Long cast covers close the belt rooms on both sides of a robot's forearm. The joint between cover and forearm needs a seal against dust and splashing water (IP54).

- Seat and cover rim share one outline: two round ends of radius 113 mm, their centres 648 mm apart, joined by sides that narrow to 106 mm from the middle line.
- The cover's rim is 11 mm wide.
- Eight screws enter from above and below, across the joint. They fix the gap at 1 mm but don't pull the cover down; the fitter presses it home by hand.
- No screw passes through the joint.
- Faces are machined, 0 to 45 °C, no grease.
- The cover comes off for belt service.
- 400 a year.

Since no screw squeezes this joint, the seal must close under hand pressure over a length of nearly 2 m. Solid rubber is too stiff for that. Closed-cell foam sheet, 1.5 mm thick, gives way by a third to the 1 mm gap and still presses on both faces. It must be a soft grade, of at most 20 kPa at that squeeze. The strip covers about 19 700 mm², so this takes 390 N, or about 200 N at a time if one end is pressed home and screwed before the other. A medium grade takes some 50 kPa, or 1 kN in all, which is too much for the hand.

The gasket is one closed ring, so no butt joint can leak. It is die cut from sheet, which gives a clean edge in soft foam.

It follows the seat's outline 1 mm inside the edge, so it doesn't show or get rubbed off. The inner edge lies 11 mm inside the outline, level with the rim's own. That leaves a strip 10 mm wide all round, 872 × 224 mm overall. With no screws in the joint it needs no holes.

But nothing holds a plain ring: the seat stands upright, and loose foam sags out of line before the cover closes on it. So the sheet has a self-adhesive back on one face, and the ring is stuck to the cover's clean, dry rim before fitting, and comes off with the cover. Its upper and lower halves are alike, so the same ring, turned over, fits the cover on the other side.

The model, in CadQuery:

```python
"""Cover gasket."""

import cadquery as cq

COVER_LENGTH, TIP_R = 648, 113  # between the centres of its round ends
WAIST = [(150, 110), (350, 106), (520, 109)]


def cheek_section(inset=0):
    """The forearm's side, and its cover: round at both ends, with a slight waist."""
    high = TIP_R - inset
    top = [(0, high), *[(x, z - inset) for x, z in WAIST], (COVER_LENGTH, high)]
    bottom = [(x, -z) for x, z in top]
    return (
        cq.Workplane("XY")
        .spline(top, tangents=[(1, 0), (1, 0)])
        .spline(bottom, tangents=[(1, 0), (1, 0)])
        .moveTo(0, high)
        .threePointArc((-high, 0), (0, -high))
        .moveTo(COVER_LENGTH, high)
        .threePointArc((COVER_LENGTH + high, 0), (COVER_LENGTH, -high))
        .wire()
    )


# Soft closed-cell foam, of at most 20 kPa when squeezed by a third, with a self-adhesive back on one face for the cover's rim
FOAM_CUT = 1.5

result = cheek_section(1).extrude(FOAM_CUT).cut(cheek_section(11).extrude(FOAM_CUT))
```
